Four of these a year hold a show quadcopter's brown PVC frame above its two landing skids, and the joints should look like melted chocolate. Taking the flat seat in the skid as zero, there is an 8 mm socket 6 mm deep below it and a frame underside 76 mm above it with a 10 mm socket 8 mm deep; the skid is a 16 mm PVC rod whose top stands 4 mm above the seat, in a 16.2 mm round pocket. A rough landing can put 60 N upward and 30 N sideways on any one of them, at the floor 12 mm below the seat.

Both neighbours are PVC, so the post is brown PVC too, and solvent cement fuses all three. It is round throughout, so it is turned in one piece from rod.

The shank is 16 mm, which fits the pocket with 0.1 mm all round. Tenons of 7.9 and 9.9 mm leave 0.1 mm on diameter for cement, and each stops 0.5 mm short of its socket's floor, so the shoulders seat first. The upper tenon is the weakest section: 30 N x 88 mm / 95 mm³ = 28 N/mm², against about 50 for PVC.

At the top, a 25 mm collar with a 4 mm radius gives the joint a broad shoulder and looks like a pool of melt. A 20 mm bead starts 4.1 mm above the seat, just clear of the skid's top, and hides the pocket's edge.

CAD program (CadQuery, mm):

```python
"""Post."""

import math
import cadquery as cq

BOND = 0.1  # play of a cemented tenon
FRAME_Z = 88
ROD_D = 16
SEAT_Z = 4
SKID_SOCKET_D, SKID_SOCKET_H = 8, 6
FRAME_SOCKET_D, FRAME_SOCKET_H = 10, 8
TENON_SHORT = 0.5
COLLAR_D, COLLAR_H, COLLAR_R = 25, 1.5, 4
BEAD_D, BEAD_R, BEAD_RIM, BEAD_SLOPE = 20, 1, 2, 25  # bead of melt where a post meets its skid
POST_Z = ROD_D / 2 + SEAT_Z
POST_L = FRAME_Z - POST_Z

BEAD_Z = ROD_D / 2 - SEAT_Z + BOND
BEAD_TOP = BEAD_Z + BEAD_RIM + (BEAD_D - ROD_D) / 2 / math.tan(math.radians(BEAD_SLOPE))


def make_post():
    low, high = SKID_SOCKET_H - TENON_SHORT, FRAME_SOCKET_H - TENON_SHORT
    low_r, high_r = (SKID_SOCKET_D - BOND) / 2, (FRAME_SOCKET_D - BOND) / 2
    return (
        cq.Workplane("XZ")
        # skid tenon
        .moveTo(0, -low)
        .lineTo(low_r - 0.5, -low)
        .lineTo(low_r, -low + 0.5)
        .lineTo(low_r, 0)
        # foot of the rod
        .lineTo(ROD_D / 2 - 1, 0)
        .lineTo(ROD_D / 2, 1)
        .lineTo(ROD_D / 2, BEAD_Z)
        # bead
        .lineTo(BEAD_D / 2 - BEAD_R, BEAD_Z)
        .tangentArcPoint((BEAD_R, BEAD_R))
        .lineTo(BEAD_D / 2, BEAD_Z + BEAD_RIM)
        .lineTo(ROD_D / 2, BEAD_TOP)
        # collar
        .lineTo(ROD_D / 2, POST_L - COLLAR_H - COLLAR_R)
        .tangentArcPoint((COLLAR_R, COLLAR_R))
        .lineTo(COLLAR_D / 2, POST_L - COLLAR_H)
        .lineTo(COLLAR_D / 2, POST_L)
        # frame tenon
        .lineTo(high_r, POST_L)
        .lineTo(high_r, POST_L + high - 0.5)
        .lineTo(high_r - 0.5, POST_L + high)
        .lineTo(0, POST_L + high)
        .close()
        .revolve(360, (0, 0, 0), (0, 1, 0))
    )


result = make_post()
```
